A two-wheeled robot's body would turn about its axle if nothing reached the floor behind it. This part does that, and also carries a steel weight, 15 x 10 x 22 mm with an M2 thread in one end, that holds it down in braking. Measured from the axle, which is 41 mm above the floor, its socket lies 23.5 to 40 mm out on a line that points rearward and 21 degrees below level. The socket is 11.4 mm wide and 8.4 high, with both upper corners cut off by 2.6 mm; a 2.2 mm screw enters from below, 29 mm out. The motors press the part on the floor with 1.3 N, and someone may push 70 N sideways on its free end. It slides over hard floors and carpet and must ride over 5 mm sills going forward. It may reach 109 mm behind the axle. 300 are needed yearly.

A straight stick follows the socket's line down to the floor, so a blow along it goes to the axle without turning the body. It ends 98.6 mm from the axle in a shoe 18.4 mm wide with a heel rounded to 3 mm. The shoe's underside is a 21 degree ramp that starts 8.4 mm up, above a 5 mm sill.

The sideways push governs the waist, 8 x 6 mm with rounded edges. It lies 25 mm from the middle of the shoe: 70 x 25 / 53 mm³ is 33 MPa, against about 45 for PA12. The stick thickens from there to the 11 x 8 mm tenon, whose two cut corners match the socket.

The weight drops into a pocket that is open on top, with 2 mm under it and 2 mm behind. A screw through the heel draws it against the rear wall. Powder printing makes pocket, taper and tenon in one piece without support.

CAD program (build123d, mm):

```python
"""Tail. Passes the motors' reaction to the floor; the weight in its shoe holds it down in braking and reverse. z runs along it from the axle."""

from math import cos, radians, sin
from build123d import *

AXLE_Z = 41
PLAY = 0.2  # a side, between plastic pieces
PILOT_D = 1.7
M2_CLEAR_D, UNDER_HEAD = 2.4, 2
TAIL_ANGLE, TENON, TENON_KEY, TENON_FROM, TAIL_ROOT, TAIL_SCREW_AT = 21, (11, 8), 2.5, 23.5, 40, 29
TENON_CORNER = 1
WEIGHT = (15, 10, 22)
WAIST, SHOE, SHOE_DROP, SHOE_FLARE, HEEL_R = (8, 6), (18.4, 13), 0.5, 12, 3
SHOE_L = WEIGHT[2] + 2 * UNDER_HEAD
TAIL_END = HEEL_R + (AXLE_Z - HEEL_R - (SHOE[1] / 2 + SHOE_DROP - HEEL_R) * cos(radians(TAIL_ANGLE))) / sin(radians(TAIL_ANGLE))  # the heel is on the floor


def tenon_section(play=0):
    """The tail's tenon; its upper corners are cut off, so that it goes in one way only."""
    with BuildSketch() as section:
        Rectangle(TENON[0] + 2 * play, TENON[1] + 2 * play)
        chamfer(section.vertices().group_by(Axis.Y)[-1], TENON_KEY + play / 2)
        fillet(section.vertices().group_by(Axis.Y)[0], TENON_CORNER + play)
    return section.sketch


tenon, shoe = tenon_section(), TAIL_END - SHOE_L
with BuildPart() as tail:
    for along, drop, size, corner in ((TAIL_ROOT, 0, TENON, TENON_CORNER), (shoe - SHOE_FLARE, 0, WAIST, 2), (shoe, SHOE_DROP, SHOE, HEEL_R + 0.2), (TAIL_END, SHOE_DROP, SHOE, HEEL_R + 0.2)):
        with BuildSketch(Plane.XY.offset(along)):
            with Locations((0, -drop)):
                RectangleRounded(*size, corner)
    loft(ruled=True)
    fillet(tail.faces().sort_by(Axis.Z)[-1].edges(), HEEL_R)
    with BuildSketch(Plane.XY.offset(TENON_FROM)):
        add(tenon)
    extrude(amount=TAIL_ROOT - TENON_FROM)
    chamfer(tail.faces().sort_by(Axis.Z)[0].edges(), 0.5)
    with Locations(Plane((0, -TENON[1] / 2, TAIL_SCREW_AT), z_dir=(0, -1, 0))):
        Hole(PILOT_D / 2, 5.5)
    # pocket for the weight, which its screw draws against the heel
    with Locations((0, -WEIGHT[1] / 2, TAIL_END - UNDER_HEAD)):
        Box(WEIGHT[0] + 2 * PLAY, SHOE[1], WEIGHT[2] + 2 * PLAY, align=(Align.CENTER, Align.MIN, Align.MAX), mode=Mode.SUBTRACT)
    with Locations((0, 0, TAIL_END)):
        Hole(M2_CLEAR_D / 2, UNDER_HEAD)

result = tail.part
```
